Hung under a drone's nose, this bracket carries one end of a tilting camera. From the tilt axis at mid-aircraft (x left, y back, z up), the head's cheek ends at x 17.3 and its 6.4 mm trunnion at 19.5. A lug on the cheek, 4.65 to 6.0 mm from the axis and 2 mm wide, reaches x 18.7; it points up, from y 0 to 2, when the camera is level and must be stopped there and after 90° of downward tilt. The motor's hub, 4.1 mm across, ends at x 22.85 and carries an O-ring of 1.5 mm cord that must slip at 12 mN m. A decorative drum with a 13.95 mm bore starts at x 20.8, its floor at 23.0. The nose offers a boss with a 1.35 mm hole at x 13.2, y 10.8, its face at z 11.8. In front of it a rib, its back face at y 7.8 from x 8.2 to 17.1, hangs 1.1 mm lower than the boss. The head's back sweeps an 11 mm radius. One per aircraft, 100,000 a year.

Bearing, clutch seat and end stops share one axis, so all three are formed in one ABS moulding that opens along it. Only the screw hole crosses that direction, and a single side core makes it.

The bore is 6.6 mm, 0.1 mm clear of the trunnion all round. It runs on through a collar to x 22.85 as the clutch's drum. There the O-ring has (6.6 − 4.1) / 2 = 1.25 mm for its 1.5 mm cord, a squeeze of 17 %, meant to slip at 12 mN m.

A quarter-ring groove takes the lug, and its two ends stop the tilt. At 5.3 mm radius the clutch limits the motor's push there to 12 / 5.3 = 2.3 N. It does not limit a hand's: 10 N upward at the lens, 12 mm from the axis, puts (120 − 12) / 5.3 = 20 N on the level end.

That push decides where the ring's core starts. From 26° behind the top, the core would leave the end a wedge, 0.9 mm thick at the lug's outer edge and 0.25 mm at its inner one. Reckoned as held by the groove's floor alone, with a mean of 0.58 mm over the lug's 1.35 mm, it would see 20 × 0.9 / (1.35 × 0.58² / 6) = 240 MPa, where ABS yields near 40. So the core starts 38° behind the top. The end is at least 1.6 mm thick where the lug strikes, and sees 20 × 0.9 / (1.35 × 1.6² / 6) = 31 MPa.

A stay 1.8 mm thick rises behind the ring to a foot 2 mm thick, outside the head's sweep. One 1.7 mm screw fixes it, and the nose's rib along its front edge keeps it from turning. A 13.8 mm spigot outside receives the drum with room for cement. The ring is cored behind the cheek to avoid thick plastic.

The model, in build123d:

```python
"""Left camera bracket."""

import math
from build123d import *

THIN = 1.0
DRAFT = 1.0
TOUCH = 0.02
BIG_CLEAR = 1.9
TILT_Y, TILT_Z = -47.2, 16.8
CHEEK_X = 17.3
TRUNNION_D = 6.4
TRUNNION_X = 19.5
RING_R = 7.8
RING_X = (17.5, 20.6)
SPIGOT_D = 13.8
FOOT_SCREW = (13.2, -36.4)
FOOT_Z = (26.6, 28.6)
FOOT_W = 5.8
FOOT_END = 8.2
LUG_Z = (4.65, 6.0)
LUG_W = 2.0
LUG_H = 1.4
CLUTCH_X = (19.65, 21.2, 22.85)


def tan(degrees):
    return math.tan(math.radians(degrees))


def box(x0, x1, y0, y1, z0, z1):
    return Solid.make_box(abs(x1 - x0), abs(y1 - y0), abs(z1 - z0), Plane((min(x0, x1), min(y0, y1), min(z0, z1))))


def outline(points, radius=0.0):
    """A closed wire through points in space; a fourth number is that corner's own radius."""
    corners, edges = [], []
    for before, point, after in zip([points[-1], *points], points, [*points[1:], points[0]]):
        a, p, b = (Vector(*v[:3]) for v in (before, point, after))
        r = point[3] if len(point) > 3 else radius
        u, v = (a - p).normalized(), (b - p).normalized()
        half = math.radians(u.get_angle(v)) / 2
        reach = r / math.tan(half)
        corners.append((p + u * reach, p + (u + v).normalized() * (r / math.sin(half) - r), p + v * reach) if r else (p,))
    for corner, following in zip(corners, [*corners[1:], corners[0]]):
        edges += [Edge.make_three_point_arc(*corner)] if len(corner) > 1 else []
        edges.append(Edge.make_line(corner[-1], following[0]))
    return Wire(edges)


def inset(points, by):
    """A plan outline (x, y, radius), run anticlockwise, moved inward."""
    moved = []
    for a, p, b in zip([points[-1], *points], points, [*points[1:], points[0]]):
        u, v = Vector(p[0] - a[0], p[1] - a[1]).normalized(), Vector(b[0] - p[0], b[1] - p[1]).normalized()
        k, r = by / (1 + u.dot(v)), p[2] if len(p) > 2 else 0
        moved.append((p[0] - (u.Y + v.Y) * k, p[1] + (u.X + v.X) * k, r and max(r - math.copysign(1, u.cross(v).Z) * by, 0.15)))
    return moved


def stack(plan, *levels):
    """A solid through copies of a plan outline, each level given as (z, inset)."""
    turn = sum(a[0] * b[1] - a[1] * b[0] for a, b in zip(plan, [*plan[1:], plan[0]]))
    plan = list(plan)[:: 1 if turn > 0 else -1]
    return Solid.make_loft([outline([(x, y, z, r) for x, y, r in inset(plan, by)]) for z, by in levels], ruled=True)


def drafted(plan, z0, z1, draft=DRAFT):
    """The plan outline at z0, growing smaller toward z1."""
    return stack(plan, (z0, 0), (z1, abs(z1 - z0) * tan(draft)))


def rect(x0, x1, y0, y1, r=0.0):
    return [(x0, y0, r), (x1, y0, r), (x1, y1, r), (x0, y1, r)]


def turned(*profile, at=(0, 0)):
    """A solid of revolution about z, from (radius, z) or (radius, z, corner radius)."""
    return Solid.revolve(Face(outline([(p[0], 0, *p[1:]) for p in profile])), 360, Axis.Z).moved(Location((*at, 0)))


def post(at, d, z0, z1, draft=0.6):
    """A boss or a core pin, d across at z1 and growing toward its root at z0."""
    return turned((0, z0), (d / 2 + abs(z1 - z0) * tan(draft), z0), (d / 2, z1), (0, z1), at=at)


def pin(at, d, z0, z1):
    return Solid.make_cylinder(d / 2, abs(z1 - z0), Plane((*at, min(z0, z1))))


def across(profile, x0=-60.0, x1=60.0, radius=0.0):
    """A side view (y, z) drawn out along x."""
    return Solid.extrude(Face(outline([(x0, *p) for p in profile], radius)), (x1 - x0, 0, 0))


def sector(r0, r1, half, z0, z1):
    """Part of a ring about z, reaching the angle half to each side of +x."""
    return Solid.revolve(Face(outline([(r0, 0, z0), (r1, 0, z0), (r1, 0, z1), (r0, 0, z1)])), 2 * half, Axis.Z).rotate(Axis.Z, -half)


def cut(*shapes):
    add(list(shapes), mode=Mode.SUBTRACT)


ALONG_X = Rot(0, 90, 0)


def bracket():
    """The left one, in the camera's frame: a ring, the stay that rises behind it, and the foot under the nose."""
    (x0, x1), screw_y, (low, high) = RING_X, FOOT_SCREW[1] - TILT_Y, (z - TILT_Z for z in FOOT_Z)
    stay = [(-2, 0), (5, -3.5), (screw_y + 3, 4.5, 2), (screw_y + 3, high), (screw_y - 3, high), (screw_y - 3.6, 7.6, 1)]
    with BuildPart() as part:
        add(ALONG_X * turned((0, x0), (RING_R, x0), (RING_R, x1 - 0.3), (RING_R - 0.3, x1), (SPIGOT_D / 2, x1), (SPIGOT_D / 2, x1 + 1.2), (SPIGOT_D / 2 - 0.25, x1 + 1.5), (0, x1 + 1.5)))
        add(across(stay, x0, x1 - 1.3))
        add(ALONG_X * drafted(rect(-high - 0.05, -low + 0.05, screw_y - FOOT_W / 2, screw_y + FOOT_W / 2), x0 + 0.5, FOOT_END, 0.6) & box(0, 30, 0, 30, 0, high + 0.06))
        cut(pin((FOOT_SCREW[0], screw_y), BIG_CLEAR, 0, 20))
        cut(ALONG_X * turned((0, x0 - 1), (TRUNNION_D / 2 + 0.4, x0 - 1), (TRUNNION_D / 2 + 0.4, x0), (TRUNNION_D / 2 + 0.1, x0 + 0.3), (TRUNNION_D / 2 + 0.1, TRUNNION_X + 0.15), (0, TRUNNION_X + 0.15)))
        cut(ALONG_X * sector(4.4, RING_R - 1.1, 106, x0 - 1, x0 + 1.5).rotate(Axis.Z, 36))  # cored behind the head's cheek, from 38 degrees behind the top, to leave the level stop thick
        cut(ALONG_X * turned((4.4, x0 + 2.6), (5.8, x0 + 2.6), (5.85, x1 + 2), (4.35, x1 + 2)))
    return part.part


with BuildPart() as part:
    add(bracket())
    r, end = TRUNNION_D / 2 + 0.1, CLUTCH_X[2]
    add(ALONG_X * post((0, 0), 2 * (r + THIN), RING_X[1] + 1.4, end))
    cut(ALONG_X * turned((0, TRUNNION_X), (r, TRUNNION_X), (r, end - 0.3), (r + 0.15, end), (r + 0.15, end + 1), (0, end + 1)))  # the clutch runs in this bore
    groove = ALONG_X * (pin((0, 0), 2 * LUG_Z[1] + 1.2, 15, CHEEK_X + LUG_H + 0.3) - pin((0, 0), 2 * LUG_Z[0] - 0.5, 14, 25))
    cut(groove & box(0, 30, -10, LUG_W + TOUCH, -TOUCH, 10))  # its two ends stop the tilt

result = part.part
```
